- Fixed half of a rotary oil valve in a prosthetic knee's damper; it also houses the check valve for the return flow. Two per leg, 2,000 a year.
- Datum: the damper block's lower face; z up into the block.
- Block bore: 15 mm to z = 1.5, 13 mm to z = 11.4, 12 mm to z = 36.4. Low-pressure oil joins at z = 8.5. Above z = 16 stands chamber oil at up to 200 bar.
- A plate closes the bore at z = 0 and carries a 1.5 mm pin, 1 mm proud and 4.9 mm off the axis toward -y, to stop rotation.
- Spool: 6 mm diameter, up to z = 23.7, with 0.008 to 0.012 mm of play. It turns 90°. Its two opposed 2.5 mm inlets are at z = 19.5, along x when open, its outlet neck at z = 8.6. Its 2.9 mm stem leaves through the plate; an O-ring round it, 2.9 x 1.78 mm at z = 1.3, seals in the sleeve's bore.
- Check ball: 4 mm, above the spool, lifting 1.5 mm against a 3.8 mm spring.
- Oil may leak along the spool only; the knee must not sink.

Leakage past the spool decides whether the knee sinks, so the bore must stay round and resist wear. The sleeve is stainless 420, turned, hardened and honed, and each spool is ground to its own sleeve. A hone can't bring a bore to size close to a shoulder: with a square one at z = 24, 0.3 mm past the spool, the bore would stay tight there and the spool would bind. So the hone runs out in a turned relief, 6.4 mm in diameter from z = 23.5 to 25. The spool keeps its whole sealing length, and 1.4 mm of the 3.2 mm hole remains under the ball's seat. The shoulder stands 1.3 mm over the spool, but the low-pressure oil pushes the spool toward the plate.

Pressure from outside squeezes the bore. Round the inlets the wall is 1.5 mm (9 mm outside, 6 mm inside): 200 bar gives 72 MPa there and closes the bore by 72 × 6 / 200,000 = 0.002 mm, which the play allows. At the relief the wall is 1.3 mm and the stress 81 MPa, which hardened 420 bears easily.

Two O-ring grooves separate chamber, low-pressure oil and outside; the ring round the spool's stem closes the way out through the bore. The lower land is 12.95 mm and the upper 11.95, so the upper ring passes the cross hole without touching it. Four outlet holes of 2.8 mm open into a ring-shaped groove, so their angle doesn't matter. The two inlets are 2.5 mm.

Above the spool a 3.2 mm hole ends in the ball's seat. A cross hole at z = 33.2 takes a pin that holds the spring. A small hole in the flange fits the locking pin.

The model, in FreeCAD:

```python
"""Valve sleeve."""

import math
import FreeCAD as App
import Part
from FreeCAD import Vector

LEAD = 0.5  # lead-in of bores and shafts
SLEEVE_RING = (9.5, 1.5)
FOOT_RING = (10.5, 1.5)
VALVE_D = 12
VALVE_FOOT = 13
SPOOL_D = 6
OUTLET_D, OUTLET_Z, INLET_D, INLET_Z = 2.8, 8.6, 2.5, 19.5
SLEEVE_L, SLEEVE_NECK, SLEEVE_FLANGE, SLEEVE_FLANGE_T, SLEEVE_DEEP = 35.5, 9, 14.5, 1.5, 25
HONE_RELIEF_D, HONE_RELIEF_Z = 6.4, 23.5  # from here up to the shoulder the hone runs out
SLEEVE_LANDS, SLEEVE_RING_ZS = (5.7, 11.5, 16), (3.6, 13.7)
SEAT_D = 3.2
POCKET_D = 5.2
POCKET_Z = 27
KEEPER_D = 1.5
KEEPER_Z = 33.2
CLOCK_Y = -4.9
CLOCK_DEEP = 1.1
POINT = math.tan(math.radians(31))  # height of a drill's point over its radius
SEAT_Z = POCKET_Z - (POCKET_D - SEAT_D) / 2 * POINT


def half_section(outside, inside):
    """The half section of a turned piece: both lists run upward as radius and height."""
    points = [Vector(r, 0, z) for r, z in outside + inside[::-1]]
    return Part.Face(Part.makePolygon(points + points[:1]))


def groove(d, root, z, width):
    """The four corners of a groove in a turned outline."""
    return [(d / 2, z - width / 2), (root / 2, z - width / 2), (root / 2, z + width / 2), (d / 2, z + width / 2)]


SLEEVE_LAND, SLEEVE_FOOT = VALVE_D - 0.05, VALVE_FOOT - 0.05
SLEEVE_OUTSIDE = [(SLEEVE_FLANGE / 2, 0), (SLEEVE_FLANGE / 2, SLEEVE_FLANGE_T), (SLEEVE_FOOT / 2, SLEEVE_FLANGE_T), *groove(SLEEVE_FOOT, FOOT_RING[0], SLEEVE_RING_ZS[0], 2),
                  (SLEEVE_FOOT / 2, SLEEVE_LANDS[0]), *groove(SLEEVE_LAND, SLEEVE_NECK, sum(SLEEVE_LANDS[:2]) / 2, SLEEVE_LANDS[1] - SLEEVE_LANDS[0])[1:], *groove(SLEEVE_LAND, SLEEVE_RING[0], SLEEVE_RING_ZS[1], 2),
                  (SLEEVE_LAND / 2, SLEEVE_LANDS[2] - 0.3), (SLEEVE_NECK / 2, SLEEVE_LANDS[2] + 1.2), (SLEEVE_NECK / 2, SLEEVE_L - LEAD), (SLEEVE_NECK / 2 - LEAD, SLEEVE_L)]
SLEEVE_INSIDE = [(SPOOL_D / 2 + LEAD, 0), (SPOOL_D / 2, LEAD), (SPOOL_D / 2, HONE_RELIEF_Z), (HONE_RELIEF_D / 2, HONE_RELIEF_Z), (HONE_RELIEF_D / 2, SLEEVE_DEEP), (SEAT_D / 2, SLEEVE_DEEP), (SEAT_D / 2, SEAT_Z), (POCKET_D / 2, POCKET_Z), (POCKET_D / 2, SLEEVE_L)]

X, Y, Z = Vector(1, 0, 0), Vector(0, 1, 0), Vector(0, 0, 1)

sleeve = half_section(SLEEVE_OUTSIDE, SLEEVE_INSIDE).revolve(Vector(0, 0, 0), Z, 360)
for d, z, axis in ((OUTLET_D, OUTLET_Z, Y), (OUTLET_D, OUTLET_Z, X), (INLET_D, INLET_Z, X), (KEEPER_D, KEEPER_Z, X)):
    sleeve = sleeve.cut(Part.makeCylinder(d / 2, VALVE_D, Vector(0, 0, z) - axis * (VALVE_D / 2), axis))

clock_r = (KEEPER_D + 0.1) / 2
clock = Part.makeCylinder(clock_r, CLOCK_DEEP, Vector(0, CLOCK_Y, 0))
clock = clock.fuse(Part.makeCone(clock_r, 0, clock_r * POINT, Vector(0, CLOCK_Y, CLOCK_DEEP)))
sleeve = sleeve.cut(clock)

result = sleeve
Part.show(result)
```
